If a front castor of our patrol robot runs over the edge of an open cable trench, something must catch the base and let it slide back. Design that piece. There are two per robot, 55 mm either side of the centre line; 120 a year.

It hangs under a 5 mm aluminium base plate whose underside is 55 mm above the floor. Measured forward from the wheel axis, the plate is solid from 172 to 212 mm and from 274 to 302 mm, with an opening between. The castor's contact point wanders between 212 and 274 mm; its wheels are 63 mm in diameter. The castors sweep to within 110 mm of the centre line.

Take 400 N on one piece. On ramp crests the floor comes up to 11 mm nearer the plate, and nothing may touch then. The floor is dusty painted concrete.

It normally touches nothing, and then has to slide once under 400 N. Sintered PA12 slides well on concrete and needs no mould for 120 pieces.

The sole is 28 mm above the floor, which on a ramp crest leaves 17 mm at the rear screw and 14 mm at the sole's rear end. It runs from about 150 to 257 mm ahead of the axis. Driving forward, the castor trails with its contact point at 212 mm, and its wheel leaves the edge only when the edge is 212 - 31.5 = 180.5 mm ahead of the axis. A flat sole that ended near the rear screw, at 185 mm, would by then have passed the edge by some 4 mm, and the base would slip off the rounded tail. So the sole runs back to 150 mm, which leaves 30 mm to stop in. On the crest of an 8 degree ramp the floor comes up to 14 mm nearer there, so 14 mm remain. The tail overhangs the solid plate, and 400 N at its end pulls the front screw with at most 400 x 22 / 108 = 81 N. The nose rises at 30 degrees to ride up on an edge. It does not bring a fallen castor back: the base tips about its drive wheels, so with the sole on the edge the castor hangs some 28 x 212 / 180.5 = 33 mm low, and 28 x 212 / 150 = 40 mm if the base stops at the sole's rear end. Either is more than its radius of 31.5 mm, so its axle lies below the edge and the wheel jams against the trench wall. Two people have to lift the front, by up to 28 x 300 / 150 = 56 mm at the piece's nose, until the castors clear the edge, while the base is rolled back. A lower sole is no cure. Even at 14 mm, where it would touch on the crest, the castor would hang 14 x 212 / 180.5 = 16 mm low. To roll up such a step it needs a pull of 1.8 times its load: some 1.8 x 200 = 360 N for the two front castors, and the drive wheels pull only 165 N on a dusty floor. So the base is caught, but it does not slide back as the brief asks. The lead engineer has to choose: accept the lift by hand, or keep the robot away from open trenches. A width of 14 mm is plenty: the load is small and the castors stay far away.

The body bridges the plate's opening and is held at 184 and 280 mm, where the plate is solid. M4 screws go in from below and clamp only 7.5 mm of nylon. At the rear hole the head lies 15 mm above the sole, so wear does not reach it.

The model, in FreeCAD:

```python
"""Skid. Takes the base if a front castor runs off an edge.

Y = 0 is the wheel axis and -Y is forward; Z = 0 is the floor; X = 0 is the middle of the piece.
"""

import FreeCAD as App
import Part
from FreeCAD import Vector

SKID_Y = (-300, -131)  # the flat sole ends at -150; a falling castor leaves the edge at -180.5
SKID_Z = 28
SKID_W = 14
SKID_SCREW_Y = (-280, -184)
SKID_GRIP = 7.5
CHASSIS_Z = 55
Z = Vector(0, 0, 1)
CLEAR = {3: 3.4, 4: 4.5, 5: 5.5, 6: 6.6, 8: 9}
COUNTERBORE = {3: 6.5, 4: 8, 5: 10, 6: 11, 8: 15}


def drill(shape, places, way, d, depth):
    return shape.cut([Part.makeCylinder(d / 2, depth, at, way) for at in places])


def counterbore(shape, places, way, m, sink, depth):
    shape = drill(shape, places, way, CLEAR[m], depth)
    return drill(shape, places, way, COUNTERBORE[m], sink)


(front, rear), rise = SKID_Y, CHASSIS_Z - SKID_Z
corners = [(front, CHASSIS_Z), (front, CHASSIS_Z - 4), (front + 1.5 * rise, SKID_Z), (rear - 12, SKID_Z), (rear, CHASSIS_Z)]
points = [Vector(-SKID_W / 2, y, z) for y, z in corners]
skid = Part.Face(Part.makePolygon(points + points[:1])).extrude(Vector(SKID_W, 0, 0))

# the two edges across the sole, at its front and rear ends
sole_ends = [e for e in skid.Edges if abs(e.CenterOfMass.z - SKID_Z) < 1e-6 and abs(e.CenterOfMass.x) < 1e-6]
skid = skid.makeFillet(10, sole_ends)

skid = counterbore(skid, [Vector(0, y, SKID_Z) for y in SKID_SCREW_Y], Z, 4, rise - SKID_GRIP, rise)

result = skid
Part.show(result)
```
